Two of a quadcopter's four rotors turn clockwise seen from above, and need a propeller of 7 inch diameter and 4 inch pitch, 4,000 a year. It must lift 18 N at about 21,000 rpm. It sits on a serrated metal seat 12.5 mm across, on a 4.99 mm shaft that centres it, under a flanged M5 nut 11.2 mm wide; the shaft's length suits a hub 8 mm thick. Crews fly close to walls and branches, so blades get knocked, and they are replaced often enough that the price matters.

Knocks call for a tough plastic and the volume pays for a mould, so it's injection moulded in polycarbonate. Three blades share the lift, 6 N each.

Speed loads it more than lift does. A blade of about 2.2 g centred 40 mm out pulls 425 N at 21,000 rpm. The hub is therefore solid, 13.6 mm across, and the nut's whole flange bears on it. The blades are about 4 mm thick where they leave the hub, with a 1.2 mm fillet, and thin to little over 1 mm at the tip. I estimate 32 MPa at the root, to be confirmed by a spin test.

The chord is greatest, about 20 mm, near half radius, and the leading edge sweeps back at the tip. Sections have a round nose and slight camber. Their edges keep at least 1 mm of wall until close to the rim, so the plastic fills them. A low rib crosses each blade's back 17 mm out.

The hub has 0.6 degrees of draft. Its 5.0 mm bore fits the shaft closely, with a small countersink below to lead it on.

The model, in build123d:

```python
"""Propeller CW."""

import math
from build123d import *

STAND = (Align.CENTER, Align.CENTER, Align.MIN)
EDGE = 0.3
BLADES, HUB_D, HUB_H, HUB_BORE, DRAFT, ROOT_FILLET, CAMBER = 3, 13.6, 8, 5, 0.6, 1.2, 0.035
BLADE_ROWS = [(3.5, 4.3, 4.8, -4.2, 2.6, 4.2, 2.6), (10, 5.4, 5.5, -5.4, 1.3, 3.8, 2.4), (20, 7.1, 6.7, -7.2, -0.6, 2.6, 1.2),
              (30, 8.5, 7.1, -8.2, -0.9, 2, 1.2), (40, 9.7, 6.5, -8.6, -0.7, 1.7, 1.2), (50, 10.3, 5.8, -8, 0, 1.5, 1.1),
              (60, 10.4, 5.1, -6.2, 0.7, 1.4, 1.1), (70, 10, 4.3, -3.9, 1.2, 1.3, 1), (78, 9.2, 3.7, -1.9, 1.5, 1.2, 1),
              (83, 8.1, 3.3, -0.9, 1.7, 1.2, 1), (86.5, 5.8, 2.8, -0.4, 1.8, 1.1, 1), (89, 1.8, 2.2, -0.2, 1.9, 1.1, 1)]
EDGE_FULLNESS = 3.2  # the shop moulds no wide strip of polycarbonate under 1, so nose and tail taper over a short way
RIB_R, RIB_D, RIB_SPAN = 17, 1.2, (0.1, 0.8)  # a low rib across the back of each blade, between these shares of the chord


def polar(r, degrees):
    return r * math.cos(math.radians(degrees)), r * math.sin(math.radians(degrees))


def camber_point(row, aft):
    """The line midway between face and back, from the nose (0) to the trailing edge (1)."""
    _, lead, lead_z, trail, trail_z, *_ = row
    chord = lead - trail
    return Vector(lead - chord * aft, lead_z + (trail_z - lead_z) * aft + 4 * CAMBER * chord * aft * (1 - aft))


def aerofoil(row):
    """A Joukowski section, thickest at a quarter of the chord, on a wall that runs out to a round nose and a fine tail."""
    *_, thick, wall = row
    points = []
    for cos, sin in (polar(1, angle) for angle in range(-80, 280, 20)):  # round the section; 0 is the nose
        high = wall * math.tanh(EDGE_FULLNESS * sin) + (thick - wall) * sin * (1 + cos) / 1.3
        points.append(camber_point(row, (1 - cos) / 2) + Vector(0, high / 2))
    return Edge.make_spline(points, periodic=True, parameters=list(range(len(points) + 1)))


def blade_rib():
    """Rises out of the blade's back behind the nose, and sinks into it again before the trailing edge."""
    inner, outer = BLADE_ROWS[1:3]
    row = [a + (b - a) * (RIB_R - inner[0]) / (outer[0] - inner[0]) for a, b in zip(inner, outer)]
    nose, tail = (camber_point(row, aft) for aft in RIB_SPAN)
    crown = camber_point(row, sum(RIB_SPAN) / 2) + Vector(0, row[5] / 2 - RIB_D / 4)
    with BuildPart() as rib:
        with BuildLine(Plane.YZ.offset(RIB_R)) as crest:
            ThreePointArc(*[(p.X, p.Y) for p in (nose, crown, tail)])
        with BuildSketch(Plane(crest.wire() @ 0, x_dir=(1, 0, 0), z_dir=crest.wire() % 0)):
            Circle(RIB_D / 2)
        sweep(path=crest.wire())
    return rib.part


def make_propeller_ccw():
    """The hub is solid: each blade pulls on it with about 425 N at full throttle, and the nut clamps all of its seat."""
    with BuildPart() as blade:
        for row in BLADE_ROWS:
            with BuildSketch(Plane.YZ.offset(row[0])):
                with BuildLine():
                    add(aerofoil(row))
                make_face()
        loft()
    rib = blade_rib()
    with BuildPart() as propeller:
        Cone(HUB_D / 2, HUB_D / 2 - HUB_H * math.tan(math.radians(DRAFT)), HUB_H, align=STAND, rotation=(0, 0, 180 / BLADES))
        with PolarLocations(0, BLADES):
            add(blade.part)
        fillet([e for e in propeller.edges().filter_by(GeomType.BSPLINE) if math.hypot((e @ 0.5).X, (e @ 0.5).Y) < HUB_D / 2], ROOT_FILLET)
        with PolarLocations(0, BLADES):
            add(rib)
        with Locations(Rot(180, 0, 0)):
            CounterSinkHole(HUB_BORE / 2, HUB_BORE / 2 + EDGE, counter_sink_angle=90)
    return propeller.part


ccw = make_propeller_ccw()
with BuildPart() as propeller:
    add(ccw)
    mirror(about=Plane.XZ, mode=Mode.REPLACE)

result = propeller.part
```
